Spacer between a robot's tool face and its gripper plate. Take the tool face as z = 0 and count downward.

Above: ISO 9409-1-50-4-M6. That is a 63 mm face with a 31.5 mm pilot bore, four M6 on 50 mm and a 6 mm dowel on the same circle. The screws go in from below, with heads 10 mm across.

Below: a flat plate, 8 mm thick, held by four M6 from underneath on a 25 mm circle and located by two 6 mm dowels. It must not be possible to mount it turned round. The valves and hose fitting on the plate stand 177 mm high beside this piece and must stay below the tool face.

Gripper and cartons weigh 22 kg. Tipped level, they bend the upper end with up to 80 N m. Customers remove it to fit other tools, so it must return to the same place. One per robot, 500 a year.

The length follows from the fittings: 177 mm of them, plus 13 mm of air, make 190 mm.

I turn it from one bar of 6061, with a 63 mm flange, 10 mm thick, and a 5 mm pilot for the robot's bore. The shaft is 38 mm across. The screw heads on the 50 mm circle come in to 40 mm, so this is about as thick as it can be and still leave them 1 mm. It is enough: 80 N m on 5,387 mm³ gives 15 MPa.

The lower end has four M6 threads, 14 mm deep, and two dowel holes at 13 and 9 mm from the centre. The unequal distances let the plate fit one way only. Two dowels only 22 mm apart leave little room for error, so their holes are placed within 0.02 mm on the mill. Pilot and dowel at the top bring the stem back to the same place after a tool change.

CAD program (OpenSCAD, mm):

```openscad
// Gripper stem. The tool face is z = 0 and z runs upward, so the lower end lies at z = -190.

$fn = 96;
eps = 0.01;

PITCH = 1.0;  // M6
CLEAR = 6.6;  // M6
FIT = 0.04;
TIGHT = 0.02;  // N7 bore for a dowel, off the bore; a dowel's free end has as much play
LEAD_IN = 0.5;
TOOL_D = 63;
TOOL_PILOT = 31.5;
TOOL_PILOT_H = 5;
TOOL_PCD = 50;
TOOL_DOWEL = 6;
STEM_L = 190;
STEM_D = 38;
STEM_FLANGE_T = 10;
STEM_PCD = 25;
STEM_DOWEL_X = [13, -9];  // unequal, so that the plate fits one way only

// Places on a bolt circle.
module bolt_circle(pcd, count, start = 0) {
    for (k = [0 : count - 1])
        rotate([0, 0, start + 360 * k / count])
            translate([pcd / 2, 0, 0])
                children();
}

// A hole from z = 0 down.
module drilled(d, depth) {
    translate([0, 0, -depth])
        cylinder(d = d, h = depth + eps);
}

// A blind thread, drilled two pitches deeper.
module tapped(m, depth) {
    drilled(m, depth);
    drilled(m - PITCH, depth + 2 * PITCH);
}

// The half section of the round piece, turned about z.
module blank() {
    stem_r = STEM_D / 2;
    tool_r = TOOL_D / 2;
    pilot_r = (TOOL_PILOT - FIT) / 2;
    rotate_extrude()
        polygon([
            [0, -STEM_L],
            [stem_r - LEAD_IN, -STEM_L],
            [stem_r, -STEM_L + LEAD_IN],
            [stem_r, -STEM_FLANGE_T],
            [tool_r - LEAD_IN, -STEM_FLANGE_T],
            [tool_r, -STEM_FLANGE_T + LEAD_IN],
            [tool_r, -LEAD_IN],
            [tool_r - LEAD_IN, 0],
            [pilot_r, 0],
            [pilot_r, TOOL_PILOT_H - LEAD_IN],
            [pilot_r - LEAD_IN, TOOL_PILOT_H],
            [0, TOOL_PILOT_H]
        ]);
}

difference() {
    blank();

    // Flange: screws and dowel, right through
    bolt_circle(TOOL_PCD, 4, 45)
        drilled(CLEAR, STEM_FLANGE_T + eps);
    bolt_circle(TOOL_PCD, 1)
        drilled(TOOL_DOWEL - TIGHT, STEM_FLANGE_T + eps);

    // Lower end: threads and dowels, drilled upward
    translate([0, 0, -STEM_L]) {
        bolt_circle(STEM_PCD, 4, 45)
            rotate([180, 0, 0])
                tapped(6, 14);
        for (x = STEM_DOWEL_X)
            translate([x, 0, 0])
                rotate([180, 0, 0])
                    drilled(TOOL_DOWEL - TIGHT, 10);
    }
}
```
